To steer a balanced load, the operator holds a loop of 28 mm round tube, 500 mm wide and 340 mm high, whose top bar runs level and crosswise, 570 mm behind a clamp plate of 130 x 66 mm. This beam joins the middle of that bar, where the tube's two ends meet with a 1 mm gap, to the middle of the plate, and must take a 300 N push in any direction, also at one side of the loop, 250 mm off centre, without feeling springy: it may add 2.5 mm at most to the give at the handle. Sixty a year.

Pushes come from above, from the side and off centre, so the beam needs equal stiffness both ways and a closed section against twist. A square hollow section has both, and needs only sawing to length and a notch bored across one end.

A 50 x 50 x 3 mm section in S235 bends 0.5 mm under 300 N at 570 mm, with 22 MPa at the plate. A push straight down at the side adds 75 Nm of twist, about 6 MPa, which moves the side of the loop another 0.4 mm; the beam's share is then 0.9 mm, inside the limit for that push. The section also leaves 8 mm above and below on the 66 mm plate for the weld.

A slanting push low on the side, 250 mm out and 280 mm down, is worse: its lever is 375 mm, its twist 113 Nm, and the handle moves 0.5 + 0.9 = 1.4 mm, still inside the limit. This push sets the section: 40 x 40 x 3 mm would do for the push straight down, with 1.8 mm, but here it would move 0.9 + 1.9 = 2.8 mm and miss the limit by 0.3 mm.

The far end has a half-round notch of 14 mm radius across it, and the beam is cut to the bar's centre line, 570 mm. The bar then lies in the notch against both side walls, which sets its distance and keeps it level while it is welded. A square-cut end would touch the round bar only at one spot on each side wall.

The model, in CadQuery:

```python
"""Handle beam, drawn upright: z = 0 lies on the clamp plate, z runs back to the loop and x along its top bar."""

import cadquery as cq

MAST_W = 80
HANDLE_D = 28
HANDLE_Y = 620
BEAM_W = 50
BEAM_WALL = 3
HANDLE_PLATE = (130, 66, 10)
BEAM_LONG = HANDLE_Y - MAST_W / 2 - HANDLE_PLATE[2]


def hollow_section(wide, high, wall, radius, long):
    outside = cq.Workplane("XY").rect(wide, high).extrude(long).edges("|Z").fillet(radius)
    inside = (
        cq.Workplane("XY")
        .rect(wide - 2 * wall, high - 2 * wall)
        .extrude(long)
        .edges("|Z")
        .fillet(radius - wall)
    )
    return outside.cut(inside)


beam = hollow_section(BEAM_W, BEAM_W, BEAM_WALL, 2 * BEAM_WALL, BEAM_LONG)

# the handle lies in this notch
notch = (
    cq.Workplane("YZ", origin=(0, 0, BEAM_LONG))
    .circle(HANDLE_D / 2)
    .extrude(BEAM_W, both=True)
)

result = beam.cut(notch)
```
